This is the main length of a lifting boom that swings up and down about a level pivot; distances are from that pivot. It joins a solid eye, 40 mm wide and 50 mm high, that ends at 45 mm to a fork of the same outline that starts at 1300 mm, and a 150 mm long pad under it, centred at 990 mm, brings in the lift cylinder's push of about 4 kN. Load and gripper, 124 kg together, hang at 1370 mm; twin hose clips with M3 screws sit on one side at 250, 750 and 1200 mm, and 300 are needed a year.

Beyond the cylinder's pad the boom is a plain cantilever. The pad ends at 1065 mm, 305 mm short of the load, so 1216 N makes 371 N m there.

I keep the outline of eye and fork, 40 x 50 mm, and stand it on edge so that the larger side resists the bending. With a 3 mm wall the modulus is about 6.6 cm³ and the stress 56 MPa. S235 yields at 235, and the low figure matters because the pad's welds see it at every lift.

A thicker wall would only add weight for the cylinder to raise. At 3 mm the tube weighs 4.8 kg.

It is sawn square to 1300 - 45 = 1255 mm and welded flush at both ends. Three 3 mm holes take the clip screws, and a 4 mm hole underneath vents the tube.

The model, in CadQuery:

```python
"""Boom tube. X runs outward from its sawn end at the eye, 45 mm from the pivot; Z points up."""

import cadquery as cq

boom_tube = (40, 50, 3, 5)
vent_d = 4  # in closed tubes
boom_length = 1370
boom_eye_reach = 45
fork_back = 70
boom_tube_length = boom_length - fork_back - boom_eye_reach
boom_clips = (250, 750, 1200)
clip_screw_d = 3


def rounded_bar(w, h, r, length):
    return cq.Workplane("YZ").rect(w, h).extrude(length).edges("|X").fillet(r)


def plain_tube(size, length):
    """A square-cut tube along X, vented underneath."""
    w, h, wall, r = size
    bore = rounded_bar(w - 2 * wall, h - 2 * wall, r - wall, length)
    vent = (
        cq.Workplane("XY", origin=(length / 2, 0, -h / 2))
        .circle(vent_d / 2)
        .extrude(wall + 1)
    )
    return rounded_bar(w, h, r, length).cut(bore).cut(vent)


clip_holes = (
    cq.Workplane("XZ", origin=(0, -boom_tube[0] / 2, 0))
    .pushPoints([(x - boom_eye_reach, 0) for x in boom_clips])
    .circle(clip_screw_d / 2)
    .extrude(-(boom_tube[2] + 1))
)

result = plain_tube(boom_tube, boom_tube_length).cut(clip_holes)
```
